- Joins a cylinder's rod to a crosshead, a 45 mm round bar of 42CrMo4 that lies square across the rod's line. The crosshead is hardened after the two are joined for good.
- Rod end: a shoulder 33 mm across its flat, then a spigot 19.8 mm across and 18 mm long, with a 9 mm wide groove centred 9 mm from the shoulder.
- The shoulder must sit 45 mm from the crosshead's axis.
- The cylinder's gland comes to 51 mm from that axis.
- The rod slides in during assembly and is then locked from above; it must come out for service.
- Thrust 107 kN, at most 118 kN; hardly any pull.
- 1,000 needed yearly.

Nearly all the load is compression, so a short thick tube does the work: 40 mm outside, 20 mm bore. At 118 kN the tube carries 125 MPa, or about 137 where the screw hole cuts it. The rod's shoulder presses its end face with about 220 MPa.

The other end is coped to the 45 mm bar, so thrust goes straight into the crosshead and the weld mainly holds the two together. On the centre line the bore is 22.5 mm deep, so the 18 mm spigot never bottoms. The end face stands at 45 mm and leaves 6 mm to the gland.

An M8 set screw from above, 36 mm from the crosshead's axis, meets the middle of the rod's groove.

The material is S355, for welding. The bore is made first, because the crosshead closes it afterwards. The screw hole follows the weld, and the pair is then oil-quenched and tempered together and powder-coated. The bore, the end face and the screw's thread are masked from the powder, as the spigot has only 0.2 mm of play in the bore.

The part in CadQuery (millimetres):

```python
"""Socket. Coped to the crosshead, whose axis is Y. The rod enters from +Z; -X is up."""

import cadquery as cq

HEAVY_T = 15
LINK_Y = 93.5
CROSS_D = 45
CROSS_L = 2 * LINK_Y - HEAVY_T - 1
SOCKET_OD, SOCKET_BORE, SOCKET_FROM, SOCKET_TO, SOCKET_SCREW = 40, 20, 12, 45, 36

crosshead = cq.Workplane("XZ").circle(CROSS_D / 2).extrude(CROSS_L / 2, both=True)
screw = cq.Workplane("YZ", origin=(0, 0, SOCKET_SCREW)).circle(4).extrude(-SOCKET_OD)  # M8

result = (
    cq.Workplane("XY", origin=(0, 0, SOCKET_FROM))
    .circle(SOCKET_OD / 2)
    .circle(SOCKET_BORE / 2)
    .extrude(SOCKET_TO - SOCKET_FROM)
    .cut(crosshead)
    .cut(screw)
)
```
